The first gear of a servo's reduction sits on the motor's shaft. Heights are from the motor's mounting face.
- Shaft: 2 mm, knurled to 2.04 mm from 2.5 mm up to its end at 4.7 mm.
- It drives a steel wheel at 4:1: module 0.3, 48 teeth, 20° pressure angle, profile shift −0.4, axis 9.0 mm away, teeth from 2.9 to 4.4 mm.
- It turns inside a fixed housing with a 4.9 mm bore and a roof at 5.0 mm.
- Torque 9.8 mN·m at stall; up to 18,200 rpm; greased.
- 20,000 a year.

At 4:1 the 48-tooth wheel needs 12 teeth here. A plain 12-tooth gear is undercut; it needs a shift of at least (17 − 12) / 17 = 0.29. I give it +0.4, which also cancels the wheel's −0.4 and keeps the 9.0 mm centres. The tips come to 4.44 mm, clear of the housing.

The load is light: 9.8 mN·m at 1.8 mm is 5.4 N, about 30 MPa at the tooth root over the wheel's 1.5 mm face. Brass C360 carries that unhardened, and turns and hobs quickly from bar.

The bore is 2.0 mm, pressed on the 2.04 mm knurl, with 0.54 mm of brass left under the teeth. The pinion is 2.2 mm long and overlaps the wheel by 0.3 mm or more at each end, so small errors in height cost no tooth width.

The model, in build123d:

```python
"""Motor pinion. z runs up from the underside of the servo's case; the motor's mounting face lies at z = 23.2."""

from collections import namedtuple
from math import acos, cos, pi, radians, sin, tan
from build123d import *

Gear = namedtuple("Gear", "module teeth shift bottom top")
MOTOR_PINION = Gear(0.3, 12, 0.4, 25.7, 27.9)
PRESSURE_ANGLE, BACKLASH = 20, 0.015  # backlash comes off each tooth
HUB_FILLET = 0.2
LEAD_IN = 0.15
MOTOR_SHAFT_D = 2


def level(z):
    return Plane.XY.offset(z)


def turned(profile):
    """A solid of revolution about z, from (radius, z) corners."""
    with BuildPart(mode=Mode.PRIVATE) as body:
        with BuildSketch(Plane.XZ):
            Polygon(*profile, align=None)
        revolve(axis=Axis.Z)
    return body.part


def tip_d(gear):
    return round(gear.module * (gear.teeth + 2 + 2 * gear.shift), 2)


def tooth_gaps(gear):
    """What the hob takes away: the involute gaps between a gear's teeth."""
    pitch_r, angle = gear.module * gear.teeth / 2, radians(PRESSURE_ANGLE)
    base_r, root_r = pitch_r * cos(angle), pitch_r + gear.module * (gear.shift - 1.25)
    thickness = gear.module * (pi / 2 + 2 * gear.shift * tan(angle)) - BACKLASH

    def flank_point(r, side):
        pressure = acos(min(base_r / r, 1))
        half_gap = pi / gear.teeth - thickness / (2 * pitch_r) - tan(angle) + angle + tan(pressure) - pressure
        return r * cos(half_gap), side * r * sin(half_gap)

    start_r, end_r = max(base_r, root_r), tip_d(gear) / 2 + 0.02
    radii = [start_r + (end_r - start_r) * (k / 4) ** 1.5 for k in range(5)]
    with BuildSketch(mode=Mode.PRIVATE) as gap:
        with BuildLine():
            for side in (-1, 1):
                Spline([flank_point(r, side) for r in radii])
                if root_r < base_r:
                    Line(flank_point(root_r, side), flank_point(base_r, side))
            ThreePointArc(flank_point(root_r, -1), (root_r, 0), flank_point(root_r, 1))
            Polyline(flank_point(end_r, -1), (end_r + 0.1, 0), flank_point(end_r, 1))
        make_face()
    with BuildPart(mode=Mode.PRIVATE) as gaps:
        with BuildSketch(level(gear.bottom)):
            with PolarLocations(0, gear.teeth, start_angle=180 / gear.teeth):
                add(gap.sketch)
        extrude(amount=gear.top - gear.bottom)
    return gaps.part


def circle_at(shape, r, z):
    return [edge for edge in shape.edges().filter_by(GeomType.CIRCLE) if abs(edge.radius - r) + abs(edge.arc_center.Z - z) < 1e-6]


def disc_profile(gear, bore):
    r, tip, c = bore / 2, tip_d(gear) / 2, LEAD_IN
    return [(r + c, gear.bottom), (tip, gear.bottom), (tip, gear.top), (r + c, gear.top), (r, gear.top - c), (r, gear.bottom + c)]


profile = disc_profile(MOTOR_PINION, MOTOR_SHAFT_D)
gear = MOTOR_PINION
hub = None

with BuildPart() as part:
    add(turned(profile))
    if hub:
        fillet(circle_at(part, hub, gear.top), HUB_FILLET)
    add(tooth_gaps(gear), mode=Mode.SUBTRACT)

result = part.part
```
